This floor carries everything in a laboratory chiller of at most 25 kg, in damp indoor air, on four M4 feet at ±85/22 and ±85/388 (mm right of the centre line/behind the front face); 600 are needed a year. M4 screws from below join it to the side panels, 198 apart inside, at ±88/70, ±88/210 and ±88/350, and to the threaded flanges of a bulkhead at ±60/44 and a partition at −46/151 and −46/380; the rear panel, inner face 409 back, is fixed 9.5 above the floor at ±60, and grille pins rest on the floor at ±60, reaching 13 back. It also locates a compressor's M4 studs at 25/235, −14/167.5 and 64/167.5, an M4 earth stud at −80/300, an M4 pipe pillar at 76/241, a 10 mm drain at 23.5/390.5 and 4.8 mm snap-in cable mounts at −64/284, −64/318, 74/192, 40/122 and −20/122.

The floor carries up to 245 N between feet 366 mm apart. I punch and fold it from 1.5 mm galvanised DX51D, which needs no paint in damp air.

The side and rear edges turn up 18 mm above the floor. Under a spread load, 5WL³/384EI gives a flat sheet 198 mm wide (I = 56 mm⁴) a sag of 13 mm. With the side flanges, I is about 5,900 mm⁴ and the sag 0.13 mm. The rear flange also takes the rear panel's screws.

The floor starts 3 mm behind the front face, so the grille's pins have 10 mm to stand on.

Feet, side panels and rear panel need threads here. Twelve tapped M4 collars, 2.8 mm deep, give four turns; the bare sheet would give two. Bulkhead, partition, pillar and cable mounts get 4.8 mm holes, and the compressor's and earth studs are clinched into 4 mm ones.

The model, in CadQuery:

```python
"""Base."""

import math
import cadquery as cq

WIDTH = 200
DEPTH = 410
SKIN, PLATE = 1, 1.5  # outer panels, chassis
FOOT_H, FOOT_X, FOOT_IN = 10, 85, 22
HALF = WIDTH / 2
FRONT_SEAM = 33
REAR_SEAM = 388
FLANGE = 18
DECK = FOOT_H + PLATE
BULKHEAD_HALF = 90
PARTITION_X = -35
COLLAR_H = 1.3
CLEAR = {3: 3.6, 4: 4.8}  # ISO 273 coarse, for holes across bends
TRAY_XY = (23.5, 326.5)
TRAY_DRAIN = (0, 64)
TRAY_HOLE = 10
MOUNT_R = 45
COMPRESSOR = (25, 190)
LINE_X = 87
CLIP_Y = (241, 146)
CLIP_ARM = 11
MAINS_RUN, VALVE_RUN = -64, 122  # where the bundles lie
SIDES = (-1, 1)

EARTH_AT = [(-80, 300)]
PUSH_AT = [(MAINS_RUN, 318), (MAINS_RUN, 284), (74, 192), (40, VALVE_RUN), (-20, VALVE_RUN)]
FEET = [(s * FOOT_X, y) for s in SIDES for y in (FOOT_IN, DEPTH - FOOT_IN)]
SIDE_FIX = [(s * 88, y) for s in SIDES for y in (70, 210, 350)]
BULKHEAD_FIX = [(s * 60, FRONT_SEAM + 11) for s in SIDES]
PARTITION_FIX = [(PARTITION_X - 11, y) for y in (151, 380)]
REAR_FIX = [(s * 60, DECK + 9.5) for s in SIDES]
MOUNTS = [(COMPRESSOR[0] + MOUNT_R * math.cos(math.radians(a)), COMPRESSOR[1] + MOUNT_R * math.sin(math.radians(a)))
          for a in (90, 210, 330)]
PILLAR_FIX = [(LINE_X - CLIP_ARM, CLIP_Y[0])]

side, rear, rim = HALF - SKIN, DEPTH - SKIN, DECK + FLANGE


def holes(places, d):
    return cq.Workplane("XY").pushPoints(places).circle(d / 2).extrude(rim)


# floor with a flange along each side
channel = (
    cq.Workplane("XZ", origin=(0, REAR_SEAM - 3, 0))
    .polyline([
        (-side, rim), (-side, FOOT_H), (side, FOOT_H), (side, rim),
        (side - PLATE, rim), (side - PLATE, DECK), (PLATE - side, DECK), (PLATE - side, rim),
    ])
    .close()
    .extrude(REAR_SEAM - FRONT_SEAM - 6)
)
channel = channel.edges("|Y").edges(">>Z[1]").fillet(PLATE)
channel = channel.edges("|Y").edges("<Z").fillet(2 * PLATE)

# floor from front to back with the rear flange
tongue = (
    cq.Workplane("YZ")
    .polyline([
        (3, FOOT_H), (rear, FOOT_H), (rear, rim),
        (rear - PLATE, rim), (rear - PLATE, DECK), (3, DECK),
    ])
    .close()
    .extrude(side - 2 * PLATE, both=True)
)
tongue = tongue.edges("|X").edges(">>Z[1]").edges(">Y").fillet(PLATE)
tongue = tongue.edges("|X").edges("<Z").edges(">Y").fillet(2 * PLATE)

# the rear flange stops short of the sides
for s in SIDES:
    tongue = tongue.cut(
        cq.Workplane("XY")
        .box(HALF - BULKHEAD_HALF, DEPTH - rear + 2 * PLATE, rim + 1, centered=(True, False, False))
        .translate((s * (HALF + BULKHEAD_HALF) / 2, rear - 2 * PLATE, 0))
    )

base = channel.union(tongue)

# collars
base = base.union(
    cq.Workplane("XY", origin=(0, 0, FOOT_H))
    .pushPoints(FEET + SIDE_FIX)
    .circle((4 + PLATE) / 2)
    .extrude(PLATE + COLLAR_H)
)
base = base.union(
    cq.Workplane("XZ", origin=(0, rear, 0))
    .pushPoints(REAR_FIX)
    .circle((4 + PLATE) / 2)
    .extrude(PLATE + COLLAR_H)
)
base = base.cut(cq.Workplane("XZ", origin=(0, DEPTH, 0)).pushPoints(REAR_FIX).circle(4 / 2).extrude(8))

# holes in the floor
base = base.cut(holes(FEET + SIDE_FIX + EARTH_AT + MOUNTS, 4))
base = base.cut(holes(BULKHEAD_FIX + PARTITION_FIX + PILLAR_FIX + PUSH_AT, CLEAR[4]))
base = base.cut(holes([(TRAY_XY[0] + TRAY_DRAIN[0], TRAY_XY[1] + TRAY_DRAIN[1])], TRAY_HOLE))

result = base
```
